We need 10,000 covers a year to close the underside of a model-car servo, which must also stand flat on its base at z = 0. The cover meets the 27×12.1 mm case at z = 4.3, where the case's locating lips reach down 0.6 mm, out to y = ±5.55 (20 mm long) and x = 13 (5 mm wide). It supports a 20.8×9.6 mm circuit board, underside at z = 2.1, on two foam cushions 1.6 mm thick at x = ±9.4 that should be squeezed by a quarter; it takes the clamping force of four 1.2 mm screws at x = ±12.15, y = ±4.7, with heads 2.1 mm across and 0.6 mm high, and closes on a cable grommet in an opening 4.8 mm wide and 2.3 mm high, centred at z = 3.55 in the end at x = -13.5.

The cushions set the floor: squeezed from 1.6 to 1.2 mm under a board at z = 2.1, they need it at 0.9 mm, which also suits a moulded wall. I use PBT with 30 % glass in a plain two-plate mould parted at the rim, with 0.6° of draft on the outside. The tray's walls, posts and ledges have the same 0.6°, opening toward the rim, because there the cover shrinks onto the core, and upright faces would drag on it over the tray's whole 3.4 mm. The draft adds at most 0.04 mm a side at the floor. At the board's underside it takes 0.02 mm of the 0.25 mm beside the board, and leaves 0.23 mm.

The screw heads sit in corner notches 1.5 mm high, so they end 0.9 mm above the base and the servo stands flat. Those notches rise higher than the floor, and a tray cut close round the screws would leave only 0.2 mm of wall beside them. So the corners step up to ledges at z = 2.0, which thicken that wall to 1.15 mm and catch the board 0.1 mm below its normal place if a knock pushes it down.

The rebate for the case's lips has 0.05 mm of side play and is 0.1 mm deeper than the lips, so the rims close first. The grommet's opening is a simple notch in the rim.

CAD program (build123d, mm):

```python
"""Bottom cover."""

from build123d import *

LENGTH = 27
WIDTH = 12.1
CORNER = 0.8
DRAFT = 0.6  # degrees
LOW_SEAM = 4.3
NOTCH, NOTCH_Z = 2.6, 1.5
WALL, FLOOR = 1, 0.9
LOW_LIP_Y, LOW_LIP_H, LOW_LIP_L, LOW_LIP_W = 5.55, 0.6, 20, 5
SCREW_INSET = 1.35
SCREW_X, SCREW_Y = LENGTH / 2 - SCREW_INSET, WIDTH / 2 - SCREW_INSET
SCREW_HOLE = 1.35
POST_R = 1.45
LEDGE_R = 2.4
END_PLAY = 0.1
BOARD_Z = 2.1
LEAD_Z = 3.55
WAIST_W = 4.8
WAIST_H = 2.3


def level(z):
    return Plane.XY.offset(z)


def corners():
    """The four case screws."""
    return GridLocations(2 * SCREW_X, 2 * SCREW_Y, 2, 2)


def corner_posts(radius):
    """The plan of four posts that stand that far round the screws and run out into the corners."""
    with BuildSketch() as plan:
        with GridLocations(LENGTH, WIDTH, 2, 2):
            RectangleRounded(LENGTH - 2 * (SCREW_X - radius), WIDTH - 2 * (SCREW_Y - radius), radius)
    return plan.sketch


def low_lips(play=0):
    """The plan that the rebate for the case's lips is cut to, with play all round."""
    with BuildSketch() as plan:
        Rectangle(LOW_LIP_L + 2 * play, 2 * (LOW_LIP_Y + play))
        with Locations((LENGTH / 4, 0)):
            Rectangle(LENGTH / 2 - WIDTH + 2 * (LOW_LIP_Y + play), LOW_LIP_W + 2 * play)
    return plan.sketch


ledge_z = BOARD_Z - END_PLAY
with BuildPart() as cover:
    with BuildSketch(level(LOW_SEAM)):
        RectangleRounded(LENGTH, WIDTH, CORNER)
    extrude(amount=-LOW_SEAM, taper=DRAFT)
    # Notches for the screw heads
    with BuildSketch():
        with GridLocations(LENGTH, WIDTH, 2, 2):
            RectangleRounded(2 * NOTCH, 2 * NOTCH, NOTCH - SCREW_INSET)
    extrude(amount=NOTCH_Z, mode=Mode.SUBTRACT)
    # Tray, less its corner posts and four ledges for the board; all of them have draft, to leave the core
    with BuildPart(mode=Mode.SUBTRACT):
        with BuildSketch(level(LOW_SEAM)):
            Rectangle(LENGTH - 2 * WALL, WIDTH - 2 * WALL)
        extrude(amount=FLOOR - LOW_SEAM, taper=DRAFT)
        for radius, top in ((POST_R, LOW_SEAM), (LEDGE_R, ledge_z)):
            with BuildSketch(level(top)):
                add(corner_posts(radius))
            extrude(amount=FLOOR - top, taper=-DRAFT, mode=Mode.SUBTRACT)
    # Rebates, screw holes and the grommet's notch
    with BuildSketch(level(LOW_SEAM)):
        add(low_lips(END_PLAY / 2))
    extrude(amount=-LOW_LIP_H - END_PLAY, mode=Mode.SUBTRACT)
    with BuildSketch(level(NOTCH_Z)):
        with corners():
            Circle(SCREW_HOLE / 2)
    extrude(amount=LOW_SEAM - NOTCH_Z, mode=Mode.SUBTRACT)
    with Locations((-LENGTH / 2, 0, LEAD_Z)):
        Box(3 * WALL, WAIST_W, WAIST_H, mode=Mode.SUBTRACT)

result = cover.part
```
